- Job: carries a belt roller on one side of a plate in a take-out robot. The axle stands still.
- Datum: the plate's face, z = 0.
- Plate: aluminium, 12 mm thick, with a round seat 20 mm across and 2 mm deep, and an M8 thread below it.
- Screw: M8 x 60, through the axle, over a washer 20 mm across and 3 mm thick.
- Bearings: two with 15 mm bore, inner rings 20.4 mm across at the shoulder. With the sleeve between them they fill z = 9 to 45. The screw must not squeeze them.
- Peak load: 2.6 kN sideways, centred on z = 27.
- Indoors, with oil mist and dust.
- Five per robot, so 2,000 a year.

The screw has to be tight while the bearings stay free, so the axle itself takes the clamping force. Its journal ends at z = 45.3, which is 0.3 mm beyond the bearing stack. The washer seats on the axle and leaves the rings that much end play.

The 14.99 mm journal lets the bearings slide on. A 19.96 mm collar fits the plate's seat and forms the shoulder for the first inner ring. An 8.4 mm bore passes the screw.

At the shoulder the load bends the axle with 2,600 x 18 = 47 N m, or about 157 MPa, so I choose C45. Bright bar is turned in one chucking, which keeps journal and collar in line.

The weak point is the foot. The load tips it with 75 N m. With 16 kN of screw tension it holds to about 150 N m, but the face begins to open near 45, so the screw needs a fatigue test.

The model, in CadQuery:

```python
"""Idler axle."""

import cadquery as cq

LEAD_IN = 0.5
WHEEL_GAP = 9
WHEEL_W = 36
AXLE_COLLAR = 20
AXLE_SUNK = 2
WHEEL_END = WHEEL_GAP + WHEEL_W
AXLE_END = WHEEL_END + 0.3  # the axle takes the screw's load, and leaves the inner rings this end play
BEARING_6002_BORE = 15


def turned(profile):
    """Revolves (diameter, z) points about z."""
    return cq.Workplane("XZ").polyline([(d / 2, z) for d, z in profile]).close().revolve(360, (0, 0), (0, 1))


AXLE_JOURNAL, AXLE_PILOT = BEARING_6002_BORE - 0.01, AXLE_COLLAR - 0.04
AXLE_SKIN = [(AXLE_PILOT - 2 * LEAD_IN, -AXLE_SUNK), (AXLE_PILOT, LEAD_IN - AXLE_SUNK), (AXLE_PILOT, WHEEL_GAP), (AXLE_JOURNAL, WHEEL_GAP),
             (AXLE_JOURNAL, AXLE_END - LEAD_IN), (AXLE_JOURNAL - 2 * LEAD_IN, AXLE_END)]
AXLE_BORE = 8.4

result = turned([(AXLE_BORE, -AXLE_SUNK), *AXLE_SKIN, (AXLE_BORE, AXLE_END)])
```
